Please design the frame that carries the swinging thumb of an artificial hand. Origin on the swing axis: x along it to the fingertips, y to the thumb side, z out of the palm.

- Base plate: top at z = −15, M3 screws up through it at (6.2, −3.7) and (6.2, 3.5).
- Thumb root: tongue 9.4 wide, tail radius 7.5, on a 4 mm pivot with M3 tip and 6.5 mm head. It slides 1.7 mm toward +x to unlock. Its shoulders, 4.5 mm from the axis, must stop it at 16° and 70° above the plate.
- Lock: three 3 mm dowels on the wrist side, radius 4.7, at 198°, 252° and 306° from y toward z.
- Thumb cord: rises along z through the origin.
- Finger cords: pass along x at z = −10.8, near y = −9 and 12.5, and stray sideways.
- Balance bars: under the frame, forward to x = −4.9, with rivet heads up to z = −9.1.
- Cover opening: x ±10.9, from y = −12. The cover's bed under the thumb begins at y = 6.7, with its top at z = −7.7.

A knock is 100 N, 64 mm out. Ten a year.

Everything here hangs on one axis, so I mill the frame from a single block of 7075, bore it in one jig and anodise it.

The gap is 9.4 + 1.7 = 11.1 mm. The wrist-side cheek is 4.8 mm thick, because it holds the dowels, the pivot's M3 thread and a 4 mm locating bore 1 mm deep. The other guides the pivot's head and is 3.1 mm. A 3.8 mm wall joins them behind the tail.

The thumb stops at the side on a face slanted 16°, and opposed on the flat top, both 4.5 mm from the axis.

The finger cords and the balance bars need the space below. The body therefore ends at z = −8.7, and only a foot of 13.7 × 12.8 mm goes down to the plate, with rounded corners for cords that brush it. A 5.5 mm hole lets the thumb's cord up.

A knock in the plane of the swing tips the foot about its edge, hardest with the thumb opposed: about 100·80/10.8 = 740 N on the outer M3 screw, or 150 MPa. A knock toward the fingertips is worse, because both screws stand only 3.3 mm behind the foot's front edge: 100·75/(2·3.3) = 1140 N on each, or 230 MPa. Stainless screws of class 70 yield at 450 MPa, so they hold. The blind holes for these screws stop 0.9 mm under the gap's floor. Their bottoms must be milled flat, as a drill's point would leave only 0.15 mm.

CAD program (build123d, mm):

```python
"""Thumb frame. Drawn about the swing axis."""

from math import cos, radians, sin, tan
from build123d import *

PRESS = -0.02
PITCH = {2.5: 0.45, 3: 0.5, 4: 0.7, 5: 0.8}
STOUT_SCREW = 3
YOKE_TAP = (STOUT_SCREW, 5.4, 6.4)
CUTTER_R = 2.1  # inside corners of slots and forks
SWING_AT = (60, 22, 15)
SWING_REST = 16
SWING_OPPOSED = 54
ROOT_TONGUE = 9.4
ROOT_SHOULDER = 4.5
SWING_PIN = 4
SWING_PILOT = 1
SWING_HEAD = (6.5, 2)
TENDON_HOLE = 5.5
LOCK_D = 3
LOCK_AT = (4.7, 252)
LOCK_TRAVEL = 1.7
YOKE_L, YOKE_BACK, YOKE_UNDER, YOKE_ROOM, YOKE_EDGE_R, YOKE_STOP_R = 19, -11.5, -8.7, 7.7, 3.5, 5  # from the swing axis
YOKE_BEVEL = 0.6
FOOT, FOOT_R = (-4.2, -6.5, 6.3), (6, 2.8)  # rear x and both y, from the swing axis; its corners are round for the tendons that brush them
YOKE_SCREWS = [(66.2, 18.3), (66.2, 25.5)]
FAR = 60  # a cut that goes right through


def dowel_hole(pin):
    """The reamed hole that holds an m6 dowel: 0.02 under the dowel's nominal size, but never under 2."""
    return max(pin + PRESS, 2)


def polar(r, angle, about=(0, 0)):
    return about[0] + r * cos(radians(angle)), about[1] + r * sin(radians(angle))


def meet(a, b):
    """Where two lines cross; each is the direction of its normal and its distance from the origin."""
    (p, d), (q, e) = (radians(a[0]), a[1]), (radians(b[0]), b[1])
    return (d * sin(q) - e * sin(p)) / sin(q - p), (e * cos(p) - d * cos(q)) / sin(q - p)


def blend(before, corner, after):
    """Start, middle and end of the arc that rounds a corner."""
    here, r = Vector(corner[:2]), corner[2]
    u, v = (Vector(before[:2]) - here).normalized(), (Vector(after[:2]) - here).normalized()
    half = radians(u.get_angle(v)) / 2
    return here + u * (r / tan(half)), here + (u + v).normalized() * (r / sin(half) - r), here + v * (r / tan(half))


def sketch(corners, plane=Plane.XY):
    ends = [blend(corners[i - 1], c, corners[(i + 1) % len(corners)]) if c[2:] and c[2] else (Vector(c[:2]),) for i, c in enumerate(corners)]
    with BuildSketch(plane) as outline:
        with BuildLine():
            for before, here in zip(ends[-1:] + ends, ends):
                if (here[0] - before[-1]).length > 1e-5:
                    Line(before[-1], here[0])
                if len(here) == 3:
                    ThreePointArc(*here)
        make_face()
    return outline.sketch


def box(u0, u1, v0, v1, r=0):
    return [(u0, v0, r), (u1, v0, r), (u1, v1, r), (u0, v1, r)]


def blind_thread(size, thread, depth):
    Hole(size / 2, thread)
    Hole((size - PITCH[size]) / 2, depth)


LOCK_PINS = [polar(LOCK_AT[0], LOCK_AT[1] + k * SWING_OPPOSED) for k in (-1, 0, 1)]


def yoke_outline():
    """The thumb frame along the swing axis. The root's shoulder stops on its slanted face at the side, and on its top when opposed."""
    s, y = ROOT_SHOULDER, FOOT[2]
    stop = (SWING_REST, s)
    return [(YOKE_BACK, -SWING_AT[2]), (y, -SWING_AT[2]), meet((0, y), stop), (*meet(stop, (90, s)), YOKE_STOP_R), (YOKE_BACK, s, YOKE_EDGE_R)]


def foot_outline():
    (x, y0, y1), (rear, front) = FOOT, FOOT_R
    return [(x, y0, rear), (YOKE_L / 2, y0, front), (YOKE_L / 2, y1, front), (x, y1, rear)]


YOKE_GAP = (-ROOT_TONGUE / 2, ROOT_TONGUE / 2 + LOCK_TRAVEL)
SWING_SHOULDER = YOKE_GAP[0] - SWING_PILOT


def yoke_gap():
    return box(*YOKE_GAP, -YOKE_ROOM, FAR, CUTTER_R)


with BuildPart() as part:
    extrude(sketch(yoke_outline(), Plane.YZ), YOKE_L / 2, both=True)
    chamfer(part.faces().filter_by(Axis.X).edges(), YOKE_BEVEL)
    split(bisect_by=Plane.XY.offset(YOKE_UNDER))
    extrude(sketch(foot_outline(), Plane.XY.offset(YOKE_UNDER)), -SWING_AT[2] - YOKE_UNDER)
    extrude(sketch(yoke_gap(), Plane.XY.offset(-YOKE_ROOM)), FAR, mode=Mode.SUBTRACT)
    for way, at, size in ((1, (0, 0), SWING_HEAD[0]), (-1, (0, 0), STOUT_SCREW), *((-1, at, dowel_hole(LOCK_D)) for at in LOCK_PINS)):  # the pivot's head and thread, and the lock
        with Locations(Plane((way * YOKE_L / 2, *at), z_dir=(way, 0, 0))):
            Hole(size / 2, YOKE_L / 2)
    with Locations(Plane.YZ):
        Hole(SWING_PIN / 2, -SWING_SHOULDER)
    with Locations((0, 0, -YOKE_ROOM)):
        Hole(TENDON_HOLE / 2, SWING_AT[2])
    with Locations(*(Plane((x - SWING_AT[0], y - SWING_AT[1], -SWING_AT[2]), z_dir=(0, 0, -1)) for x, y in YOKE_SCREWS)):
        blind_thread(*YOKE_TAP)

result = part.part
```
